In an oil-filled 2,000 kVA transformer, each coil is lowered over a core limb with some play. This piece takes up the play on one flat side and keeps the coil centred.

- Datum: the limb's axis and the coil's lower end.
- The limb's face lies 116 mm out and is 100 mm wide. Three bands of glass tape, 1 mm thick and 40 mm high, cross it, centred 57, 257 and 457 mm up.
- The coil's inner cylinder has a parallel flat 120 mm out, 105 mm wide, which ends 510 mm up. The conductor behind it stands from 17 to 497 mm.
- The piece goes in from above once the coil is in place, and must not catch on the bands.
- The coil's turns carry the radial force of a short circuit; the piece only has to stop the coil shifting.
- It must insulate, and last in oil at up to 100 °C with a steady 100 Hz hum.
- 600 a year.

The gap to fill lies between two parallel faces, so a plain flat strip does it. The bands' faces are at 116 + 1 = 117 mm and the cylinder's flat is at 120 mm, so the strip is 3 mm thick. It bears on the three bands and stands 1 mm clear of the limb between them.

It is 60 mm wide, which keeps it well inside both flats. Its upper end is level with the cylinder's, and its tip is 14 mm above the coil's lower end, so it backs almost the whole height of the conductor.

A square end would strike the upper edge of each band on the way down. I cut the tip at 60° from square, with the slope toward the limb. That gives a ramp about 5 mm long, which rides over the 1 mm step.

Densified wood insulates, soaks up oil, and is stiff enough to be driven down a gap this long. The strip is sawn to length from stock of the right section, and the mitre is just another saw cut.

The part in FreeCAD (millimetres):

```python
"""Core wedge. z = 0 is the coil's lower end; x = 0 is the middle of the strip's thickness, 118.5 out from the limb's axis, and the limb lies toward -x."""

import math

import FreeCAD as App
import Part
from FreeCAD import Vector

LV_FOIL = (480, 1)
DISCS, DISC_H, DISC_GAP, TAP_BREAK, END_GAP = 14, 13.5, 3, 10, 24  # discs in each half of an HV coil; the taps lie at the break between the halves
DISC_PITCH = DISC_H + DISC_GAP
HALF_H = DISCS * DISC_PITCH - DISC_GAP
COIL_H = 2 * (END_GAP + HALF_H) + TAP_BREAK  # each coil is dried, pressed and packed to this height before it goes on its limb
TUBE_H, EDGE_H = COIL_H - 4, (COIL_H - LV_FOIL[0]) / 2  # cylinders and strips end short of the upper ring, which presses the conductors
WEDGE_W, COIL_PLAY, TIP_MITRE = 60, 3, 60  # a coil goes over its banded limb with this play all round, and is then wedged

x, y = COIL_PLAY / 2, WEDGE_W / 2
tip = x * math.tan(math.radians(TIP_MITRE))
section = Part.Face(Part.makePolygon([
    Vector(-x, -y, EDGE_H + tip),
    Vector(-x, -y, TUBE_H),
    Vector(x, -y, TUBE_H),
    Vector(x, -y, EDGE_H - tip),
    Vector(-x, -y, EDGE_H + tip),
]))

result = section.extrude(Vector(0, WEDGE_W, 0))
Part.show(result)
```
